Design one nut for two places on a telegraph key; each key takes three, so we need 6,000 a year.

Two of them are the tops of binding posts. There the nut goes on an M4 screw, above a plain hexagon nut 7 mm across flats, and 8.3 mm of thread stands free. These two are only for show. The third locks an M4 adjusting screw by jamming against the flat underside of a lever, on a round eye 11 mm wide. It is tightened by fingers alone, and there is 12 mm of height below the lever.

The lock nut's axis is 13.2 mm from each post's axis and the nuts overlap in height, so stay under 13 mm in diameter. They are in full view, indoors, and often touched.

Fingers must tighten it, so it gets a wide rim to be knurled: 11.5 mm across and 4 mm high. That leaves 1.7 mm between neighbouring nuts. Below the rim is a collar 7 mm wide and 3 mm high, as wide as the hexagon nut it stands on at the posts.

Under the lever the nut bears with its other end: the rim's broad face jams against the eye, and the collar points down. One shape therefore serves all three places. The total height of 7 mm fits the 12 mm under the lever, and on a post it leaves 1.3 mm of screw showing.

The M4 thread runs right through. The nut is turned from free-cutting brass C360, knurled and tapped in one chucking, then nickel plated against finger marks. The rim's edges have 0.5 mm chamfers.

CAD program (FreeCAD, mm):

```python
"""Thumb nut. The rim is knurled; two sit on the binding posts and one locks the tail screw."""

import FreeCAD as App
import Part
from FreeCAD import Vector

BREAK = 0.5
TAIL_THREAD = 4
NUT_D, NUT_H, COLLAR_D, COLLAR_H = 11.5, 4, 7, 3

rim = Part.makeCylinder(NUT_D / 2, NUT_H, Vector(0, 0, COLLAR_H))
rim = rim.makeChamfer(BREAK, [e for e in rim.Edges if isinstance(e.Curve, Part.Circle)])
collar = Part.makeCylinder(COLLAR_D / 2, COLLAR_H)
hole = Part.makeCylinder(TAIL_THREAD / 2, COLLAR_H + NUT_H)

result = rim.fuse(collar).cut(hole).removeSplitter()
Part.show(result)
```
